- Carries the force of an air cylinder's piston out to the load.
- Datum: the shoulder on which the piston seats.
- Piston: 25.4 mm long, with an 11.5 mm pilot bore 6.5 mm deep, then 7/16-20 UNF to its far side. The rod must not stand out there.
- Front: a jam nut seats 173 mm from the datum. Beyond it runs a standard 7/16-20 UNF male thread, 19.05 mm long. A 1/2 in spanner must hold the rod.
- Guide bushing: 15.97 mm H8. Its U-cup's lip is 15.4 mm when free, and goes on over the front end. In use it never comes within 15 mm of the jam nut's seat.
- Load: 2 kN of push over 400 mm between pins; 13 kN either way at end stops.
- 500 mm/s, dust and oil mist. 1,200 a year.

A running diameter of 15.875 mm suits the bushing and is stiff enough: as a 400 mm strut it buckles near 39 kN, against 2 kN of push. C45 bar is turned and threaded at both ends, then the shank is ground, hard chromed and polished to Ra 0.2.

The weakest sections are the thread reliefs, 9.4 mm in diameter. They see 187 MPa at 13 kN, so each has a full radius instead of corners.

The spanner flats would leave sharp edges on the shank. They lie on a 15.1 mm neck instead, which the seal's 15.4 mm lip passes without touching. A short taper then spreads the lip. At the rear, an 11.46 mm pilot centres the piston, and the 25 mm tail ends 0.4 mm inside it.

The model, in CadQuery:

```python
"""Piston rod. The piston seats on z = 0, the jam nut on z = ROD_L."""

import cadquery as cq

INCH = 25.4
STROKE = 4 * INCH
ROD_THREAD = 7 / 16 * INCH
HEAD_L = 1.5 * INCH
BUMPER_PROUD = INCH / 16
PILOT_BORE = 11.5
ROD_D = 5 / 8 * INCH
ROD_OUT = 1.25 * INCH + STROKE  # head face to the shoulder, rod out
ROD_L = BUMPER_PROUD + HEAD_L + ROD_OUT  # shoulder to shoulder
ROD_END = 0.75 * INCH  # NFPA style 1 male end
ROD_FLATS, ROD_FLATS_L = INCH / 2, 7
ROD_NECK_D, ROD_NECK_L = 15.1, ROD_FLATS_L + 0.3  # the flats lie on a neck that the seal's lip of 15.4 passes without touching
ROD_LEAD_L = 1.2  # from the neck up to the running face
RELIEF_D, RELIEF_W = 9.4, 3  # full-radius thread reliefs
THREAD_CHAMFER = 1
PILOT_D, PILOT_L, ROD_TAIL = PILOT_BORE - 0.04, 6, 25


def turned(points):
    """Revolves the outline of (diameter, z) points about z."""
    outline = cq.Workplane("XZ").polyline([(d / 2, z) for d, z in points]).close()
    return outline.revolve(360, (0, 0), (0, 1))


RELIEFS_AT = [-PILOT_L - RELIEF_W / 2, ROD_L + RELIEF_W / 2]

tip, chamfered = ROD_L + ROD_END, ROD_THREAD - 2 * THREAD_CHAMFER
rod = turned([(0, -ROD_TAIL), (chamfered, -ROD_TAIL), (ROD_THREAD, THREAD_CHAMFER - ROD_TAIL), (ROD_THREAD, RELIEFS_AT[0]),
              (PILOT_D, RELIEFS_AT[0]), (PILOT_D, 0), (ROD_D, 0),
              (ROD_D, ROD_L - ROD_NECK_L - ROD_LEAD_L), (ROD_NECK_D, ROD_L - ROD_NECK_L), (ROD_NECK_D, ROD_L), (ROD_THREAD, ROD_L),
              (ROD_THREAD, tip - THREAD_CHAMFER), (chamfered, tip), (0, tip)])

reliefs = (
    cq.Workplane("XZ")
    .pushPoints([((RELIEF_D + ROD_D) / 2, z) for z in RELIEFS_AT])
    .slot2D(ROD_D, RELIEF_W)
    .revolve(360, (0, 0), (0, 1))
)

flats = (
    cq.Workplane("XY", origin=(0, 0, ROD_L))
    .pushPoints([(0, side * (ROD_FLATS + ROD_D) / 2) for side in (1, -1)])
    .rect(ROD_D, ROD_D)
    .extrude(-ROD_FLATS_L)
)

result = rod.cut(reliefs).cut(flats)
```
